The hand console of a firefighting robot is a plastic case in two halves, and the seam between them must keep out spray to IP65.

- Datum: the case's centre. The seam's outline is 272 × 232 mm with 18 mm corners.
- Both halves offer a flat face 5 mm wide along the sides. In the corners it widens to pads, which start 115.5 mm from the centre sideways, and 97.5 mm towards the charging socket or 95.5 mm towards the aerials.
- Four screws pass the seam at 122 mm to each side, 104 mm towards the charging socket and 102 mm towards the aerials. Round each screw a post of 6.5 mm stops the halves 2 mm apart.
- The case is thin printed plastic and bends if pressed hard between its screws.
- It is opened now and then to change the battery.
- 60 a year.

With only four screws on a seam about a metre long, the seal has to close with very little force. Solid rubber would bow the plastic between the screws and leak there. I use soft closed-cell foam, which follows an uneven face and takes up no water.

The sheet is 3 mm thick. The posts stop the halves at 2 mm, so the foam is always squeezed by a third, however hard the screws are turned. It springs back when the case is opened, and can be used again.

The outline copies the sealing face, 5 mm wide along the sides with the wider pads in the corners. It is cut in one piece, since a joint in the frame would be the first place to leak. The four holes are 7 mm, so they slip over the posts and hold the limp frame in place while the case is closed.

The part in FreeCAD (millimetres):

```python
"""Console gasket. Closed-cell foam, which the lid squeezes by a third."""

import FreeCAD as App
import Part
from FreeCAD import Vector

FOAM_T = 3
CONSOLE = (272, 232, 60)
CONSOLE_SCREWS = [(x, y) for x in (-122, 122) for y in (-104, 102)]
CONSOLE_CORNER = 18
CONSOLE_LEDGE = (5, 2)


def block(x, y, z, radius):
    """A box between the given pairs of coordinates, its upright edges rounded."""
    box = Part.makeBox(x[1] - x[0], y[1] - y[0], z[1] - z[0], Vector(x[0], y[0], z[0]))
    return box.makeFillet(radius, [e for e in box.Edges if e.BoundBox.ZLength > 1])


def peg(diameter, z0, z1, places):
    """Cylinders from z0 to z1 along each place's z."""
    return [Part.makeCylinder(diameter / 2, z1 - z0, Vector(x, y, z0)) for x, y in places]


def console_rim(z0, z1):
    """The band on which the halves seal; it widens round the four screws."""
    (w, depth, _), ledge, ((left, front), *_, (right, rear)) = CONSOLE, CONSOLE_LEDGE[0], CONSOLE_SCREWS
    rim = block((-w / 2, w / 2), (-depth / 2, depth / 2), (z0, z1), CONSOLE_CORNER)
    rim = rim.cut(block((ledge - w / 2, w / 2 - ledge), (front + 6.5, rear - 6.5), (z0, z1), 2))
    rim = rim.cut(block((left + 6.5, right - 6.5), (ledge - depth / 2, depth / 2 - ledge), (z0, z1), 2))
    return rim


gasket = console_rim(0, FOAM_T)
gasket = gasket.cut(peg(7, 0, FOAM_T, CONSOLE_SCREWS)).removeSplitter()

result = gasket
Part.show(result)
```
